Design the plate that carries an air gear motor on the end of a welded coupling housing. Twelve a year.

The housing is a tube 200 mm square with 6 mm walls, and the plate is welded to its end. Everything is measured from the tube's axis. The motor has a 165 mm flange, 12 thick, with a 110 mm spigot 3 high and four 9 mm holes on a 145 mm circle, on the diagonals. Behind the spigot a 100 mm nose goes on into the housing. Four M8 tie screws run through the whole housing at the corners of a 164 mm square.

The motor weighs 14 kg and turns against 31.5 N m when stalled. Its shaft must line up with a coupling inside, even after welding.

Alignment matters more than strength here. 31.5 N m on four screws at 72.5 mm radius is only 109 N each. So the plate is laser-cut S235, welded on first, and then faced and bored. Weld distortion goes with the chips, and the 110 mm bore centres the motor's spigot. The bore runs right through, which also lets the 100 mm nose pass.

The outline is the tube's own, 200 x 200 mm with 12 mm corners. It is 11 mm thick, which gives the motor's M8 screws 11 mm of thread, nearly one and a half diameters.

The tie screws pass through 9 mm holes at the corners. They sit 116 mm from the axis, so their 13 mm heads clear the motor's flange by 27 mm and can be reached with the motor in place.

The model, in OpenSCAD:

```openscad
// Motor plate.

$fn = 192;

HOUSING = 200;
HOUSING_WALL = 6;
MOTOR_PLATE_T = 11;
TIE_PITCH = 164;
MOTOR_PILOT = 110;
MOTOR_PCD = 145;
CLEAR_M8 = 9;
MOTOR_HOLE = 8;
LEAD_IN = 0.5;
eps = 0.01;

// An outline with rounded corners, extruded upwards from z = 0.
module plate(size, t, radius) {
    linear_extrude(t)
        offset(r = radius) offset(delta = -radius)
            square(size, center = true);
}

module drill(d, depth) {
    translate([0, 0, -eps])
        cylinder(d = d, h = depth + 2 * eps);
}

// A fitting bore with a lead-in at the near mouth, z = 0.
module bore(d, depth) {
    rotate_extrude()
        polygon([
            [0, -eps],
            [d / 2 + LEAD_IN + eps, -eps],
            [d / 2, LEAD_IN],
            [d / 2, depth + eps],
            [0, depth + eps]
        ]);
}

// Its outer face, at z = 0, is faced and bored once the housing is welded.
module housing_end(pilot) {
    difference() {
        plate(HOUSING, MOTOR_PLATE_T, 2 * HOUSING_WALL);
        bore(pilot, MOTOR_PLATE_T);
        for (x = [-1, 1], y = [-1, 1])
            translate([x * TIE_PITCH / 2, y * TIE_PITCH / 2, 0])
                drill(CLEAR_M8, MOTOR_PLATE_T);
    }
}

difference() {
    housing_end(MOTOR_PILOT);
    for (a = [45, 135, 225, 315])
        rotate([0, 0, a])
            translate([MOTOR_PCD / 2, 0, 0])
                drill(MOTOR_HOLE, MOTOR_PLATE_T);
}
```
